- Carries a soft tyre and drives a 250 g toy across hard floors at up to 365 rpm.
- Datum: the axle's shoulder. Outside it the axle is 2 mm thick, with a knurl that stands 0.15 mm over, and inside it 3 mm.
- A rib of the wheel housing stands 5.9 mm outward from the shoulder. The wheel's middle belongs 2.9 mm from the shoulder.
- The wheel must be fast on the axle, fitted with a bench press.
- Tyre: TPE ring, 24 mm outside, 4.8 mm wide, about 18.5 mm bore. Its inside will be moulded to suit this rim. It is stretched on by hand and must neither creep round nor roll off.
- Worst torque: 51 mN m, if a child holds this wheel while the motor runs.
- Two per toy, 120,000 a year.

Torque has to pass twice, from axle to wheel and from wheel to tyre. Acetal takes a press fit without cracking easily, and moulds accurately.

The 1.98 mm bore presses onto the 2 mm axle, whose knurl bites in and carries the torque. The hub is 5.8 mm long, a millimetre more than the rim, for grip and to fill the space between shoulder and rib with 0.1 mm to spare. Both ends of the bore have a lead-in, so the wheel fits either way round.

The rim is 19 mm across, so the tyre is stretched by about 0.5 mm. Friction alone could let it creep, so six ribs across half the rim's width key into it. At 51 mN m each rib takes 51 / 9.5 / 6 = 0.9 N. A bead 0.5 mm high round the middle keeps the tyre from rolling off sideways.

Rim and web are both 1.5 mm thick, so they cool alike and the wheel stays round.

CAD program (CadQuery, mm):

```python
"""Drive wheel. Its axis is z, and z = 0 is the wheel's middle, 2.9 mm outward from the axle's shoulder; a bead round the rim keeps the stretched tyre on."""

import math
import cadquery as cq

THIN = 1.5
PIN_TIGHT = 1.98
RIM_D = 19
WHEEL_W = 4.8
WHEEL_HUB_L = 5.8


def tan(angle):
    return math.tan(math.radians(angle))


def rim_keys():
    """Ribs across the rim, which keep the tyre from turning on it."""
    x0, x1 = RIM_D / 2 - 0.6, RIM_D / 2 + 0.45
    return (
        cq.Workplane("XY", origin=(0, 0, -WHEEL_W / 2))
        .polarArray((x0 + x1) / 2, 30, 360, 6)
        .rect(x1 - x0, 1.6)
        .extrude(WHEEL_W / 2)
    )


r, half, hub = RIM_D / 2, WHEEL_W / 2, WHEEL_HUB_L / 2
bore, lead = PIN_TIGHT / 2, 0.3

# the bore, with a lead-in at each mouth, is part of the profile
side = [
    (bore, hub - lead), (bore + lead * tan(40), hub),
    (2.3, hub), (2.4, THIN / 2), (r - THIN, THIN / 2), (r - THIN + 0.05, half),
    (r, half), (r, 0.7), (r + 0.5, 0.5),
]
body = (
    cq.Workplane("XZ")
    .polyline(side + [(x, -z) for x, z in side[::-1]])
    .close()
    .revolve(360, (0, 0, 0), (0, 1, 0))
    .union(rim_keys())
)

result = body
```
